One bolt holds the steel pyramid adapter on the aluminium head of a prosthetic knee; 1,500 are needed a year. Take the flat of the head as zero. The adapter's top is at 11.2 mm, with a 60° countersink there that is 12.6 mm wide and runs into an 8.2 mm hole. The head's M8x1 thread begins 6.3 mm below zero and ends at 17.2 mm. A moment of up to 115 N m tries to tip the adapter about the edge of its flange, 10.1 mm from the centre. Set screws also press the adapter's thin upper walls inward with about 9 kN each, and these walls need backing. Nothing may project above the top, where a receiver fits. Sweat can reach it.

Tipping sets the least preload: 115 N m / 10.1 mm = 11.4 kN. I aim for 17 kN, which 25 N m of tightening gives with paste on the cone.

That calls for class 10.9, so the bolt is 42CrMo4, turned and threaded from bar, its socket broached, then toughened and coated with zinc flake. The weakest section is round the bottom of the socket's pilot hole, 8 mm outside and 4.9 mm inside. It sees 17 kN / 31.4 mm² = 540 MPa against a yield of 940.

The head is a 60° cone, 12 mm across. It fills the countersink and so backs the walls on which the set screws press, which a flat head would not do. It ends 0.2 mm below the adapter's top. The shank is 22.7 mm long and puts 9.2 mm of thread in the aluminium, still 1.7 mm short of the thread's end. A 5 mm hexagon, 3.6 mm deep, takes the key.

The part in FreeCAD (millimetres):

```python
"""Pyramid bolt. M8 x 1, with a conical head that backs the pyramid's faces against the receiver's set screws; its origin is where the cone meets the shank"""

from math import cos, radians, sin, tan

import FreeCAD as App
import Part
from FreeCAD import Vector

relief_depth = 0.65
socket_room = 0.6
bolt_thread = 8
bolt_l = 22.7
bolt_head_d = 12
bolt_head_l = 3.8
bolt_key = 5
bolt_socket_l = 3.6
bolt_fillet = 1
bolt_seat_angle = 60


def toward(start, angle, length):
    """The point at a length from start, at an angle from the Z axis toward the X axis."""
    return start + Vector(length * sin(radians(angle)), 0, length * cos(radians(angle)))


def key_socket(top, key, depth, pilot_l):
    """A hexagon socket down from a height, with its pilot hole, to be subtracted."""
    corner_r = key / 2 / cos(radians(30))
    corners = [
        Vector(corner_r * cos(radians(60 * i)), corner_r * sin(radians(60 * i)), top)
        for i in range(6)
    ]
    hexagon = Part.Face(Part.makePolygon(corners + corners[:1]))
    socket = hexagon.extrude(Vector(0, 0, -depth))
    pilot = Part.makeCylinder((key - 0.1) / 2, pilot_l, Vector(0, 0, top - pilot_l))
    return socket.fuse(pilot).removeSplitter()


bolt_r = bolt_thread / 2
bolt_flare = tan(radians(bolt_seat_angle / 2))
bolt_cone_l = (bolt_head_d - bolt_thread) / 2 / bolt_flare

# The fillet between the shank and the cone
neck_run = bolt_fillet * tan(radians(bolt_seat_angle / 4))
bolt_neck = Vector(bolt_r + bolt_fillet, 0, -neck_run)
neck_start = Vector(bolt_r, 0, -neck_run)
neck_middle = toward(bolt_neck, bolt_seat_angle / 4 - 90, bolt_fillet)
neck_end = toward(Vector(bolt_r, 0, 0), bolt_seat_angle / 2, neck_run)

shank_side = Part.makePolygon([
    Vector(0, 0, bolt_head_l),
    Vector(0, 0, -bolt_l),
    Vector(bolt_r - relief_depth, 0, -bolt_l),
    Vector(bolt_r, 0, -bolt_l + relief_depth),
    neck_start,
])
neck_arc = Part.Arc(neck_start, neck_middle, neck_end).toShape()
head_side = Part.makePolygon([
    neck_end,
    Vector(bolt_head_d / 2, 0, bolt_cone_l),
    Vector(bolt_head_d / 2, 0, bolt_head_l),
    Vector(0, 0, bolt_head_l),
])

profile = Part.Face(Part.Wire(shank_side.Edges + [neck_arc] + head_side.Edges))
part = profile.revolve(Vector(0, 0, 0), Vector(0, 0, 1), 360)
part = part.cut(key_socket(bolt_head_l, bolt_key, bolt_socket_l, bolt_socket_l + socket_room))

result = part
Part.show(result)
```
